This wheel carries a pool cleaner on its toothed track and passes the track's motion on to a brush. It runs under water at 52 rpm, both ways, on a fixed plastic post that tapers from 12.8 mm at the root to 12 mm at the tip. Distances are outward from the plate at the post's root. The track, 18 mm wide with 10 mm pitch and 2.5 mm teeth, runs from 1 to 19 mm; the plate guides its inner edge, and nothing yet guides the outer one. A six-tooth gear, 59 mm across its tips, turns 46 mm from the post's axis between 22.5 and 35 mm, and is pushed on endwise at assembly. A cover closes the space at 35.5 mm. At a stall the wheel passes on 7.5 N m. Make 80,000 a year.

Acetal runs wet on a plastic post without grease or a separate bush, so wheel, flange and gear can be one moulding. The bore follows the post's taper with about 0.3 mm of play.

Twenty-four grooves at 10 mm pitch give a pitch radius of 38.2 mm. Beyond them a flange of 39.5 mm radius guides the track's outer edge; the mould parts there.

A six-tooth pinion follows, 13.5 mm long, so that it turns the gear one to one at 46 mm centres. Its teeth are thick, 7.4 mm at the root, and cored from behind to walls of about 2.3 mm, which avoids sink marks. At stall the tooth force is 7.5 N m / 23 mm = 326 N. Over a lever of 7.5 mm and a section of about 118 mm³ that is some 21 MPa, or 28 MPa with the contact at the tooth's tip, well within acetal's strength. The tooth ends have 1 mm chamfers, so that the gear finds its way in when it is pushed on.

CAD program (CadQuery, mm):

```python
"""Road wheel. Its flange guides the track's outer edge, and the plate at the post's root guides the inner one.

The wheel turns about z, which points outward from the cleaner's middle plane; the plate's face (CARRIER_FACE) lies at z = 167.5.
"""

import math
import cadquery as cq

WALL = 3
DRAFT = 0.6
SLOPE = math.tan(math.radians(DRAFT))
HULL_Y = 165
RUN = 0.3
POST_D = 12
CARRIER_T = 2.5
CARRIER_FACE = HULL_Y + CARRIER_T
TRACK_Z = (168.5, 186.5)
TRACK_PITCH = 10
BAND = 3
TOOTH_H = 2.5
WHEEL_TEETH = 24
WHEEL_R = WHEEL_TEETH * TRACK_PITCH / math.tau
WHEEL_FLANGE = WHEEL_R + 1.3
GEAR_Z = (190, 202.5)
LEAD_IN = 1
PINION_TEETH, PINION_ROOT, PINION_TIP, PINION_FLANK = 6, 15.5, 28, [(19, 3.7), (24, 4.1), (28, 2.5)]


def turned(*profile):
    """A body of revolution about z, from (radius, z) corners."""
    return cq.Workplane("XZ").polyline(profile).close().revolve(360, (0, 0, 0), (0, 1, 0))


def peg(d, root, tip, slope=SLOPE):
    """A drafted boss or core pin along z that is d across at its tip."""
    return turned((0, root), (d / 2 + slope * abs(tip - root), root), (d / 2, tip), (0, tip))


def belt_groove(r, root, tip):
    """One groove for the track's teeth in a wheel of that pitch radius, along x."""
    rims = [(SLOPE * abs(tip - root), root), (0, tip)]
    floor = r - BAND / 2 - TOOTH_H - 0.3
    return cq.Solid.makeLoft(
        [
            cq.Wire.makePolygon(
                [
                    cq.Vector(floor - g, -1.6 - g, z),
                    cq.Vector(r, -3.3 - g, z),
                    cq.Vector(r, 3.3 + g, z),
                    cq.Vector(floor - g, 1.6 + g, z),
                ],
                close=True,
            )
            for g, z in rims
        ],
        True,
    )


def toothed(teeth, root, tip, flank, start, shrink):
    """Outline of a wheel whose first tooth stands at that angle; or of the pocket that far inside it."""
    (x0, y0), (x1, y1), (x2, y2) = flank
    tooth = (
        cq.Workplane("XY")
        .moveTo(0, -y0)
        .lineTo(x0, -y0)
        .threePointArc((x1, -y1), (x2, -y2))
        .lineTo(x2, y2)
        .threePointArc((x1, y1), (x0, y0))
        .lineTo(0, y0)
        .close()
    )
    if shrink:
        tooth = tooth.offset2D(-shrink)
    return (
        cq.Sketch()
        .circle(root - shrink)
        .parray(0, start, 360, teeth)
        .face(tooth.val())
        .reset()
        .clean()
        .circle(tip - shrink, mode="i")
        .clean()
    )


def pinion(shrink=0.0):
    return toothed(PINION_TEETH, PINION_ROOT, PINION_TIP, PINION_FLANK, 0, shrink)


back, seat, web, end = CARRIER_FACE + 0.5, TRACK_Z[1] + 0.3, GEAR_Z[0] - 1, GEAR_Z[1]
tip, bore = WHEEL_R - BAND / 2, POST_D / 2 + RUN / 2

wheel = (
    cq.Workplane("XY")
    .workplane(offset=web)
    .placeSketch(pinion(-0.05))
    .extrude(end - web, taper=DRAFT)
    .faces(">Z")
    .edges()
    .chamfer(LEAD_IN)
)
wheel = wheel.union(
    turned(
        (0, web),
        (WHEEL_FLANGE, web),
        (WHEEL_FLANGE, seat),
        (tip, seat),
        (tip - 0.2, back + 1),
        (tip - 1.2, back),
        (tip - 5.1, back),
        (tip - 5.4, web - WALL),
        (0, web - WALL),
    )
)
pocket = (
    cq.Workplane("XY")
    .workplane(offset=web - WALL)
    .placeSketch(pinion(2.3))
    .extrude(end - web, taper=DRAFT)
)
wheel = (
    wheel.cut(pocket)
    .union(peg(17.6, end - WALL, back))
    .cut(turned((0, back), (bore + 1.5, back), (bore + 0.4, back + 1.1), (bore + 0.03, end), (0, end)))
)
groove = belt_groove(WHEEL_R, back - 0.5, seat)
for i in range(WHEEL_TEETH):
    wheel = wheel.cut(groove.moved(cq.Location(cq.Vector(0, 0, 0), cq.Vector(0, 0, 1), i * 360 / WHEEL_TEETH)))

result = wheel
```
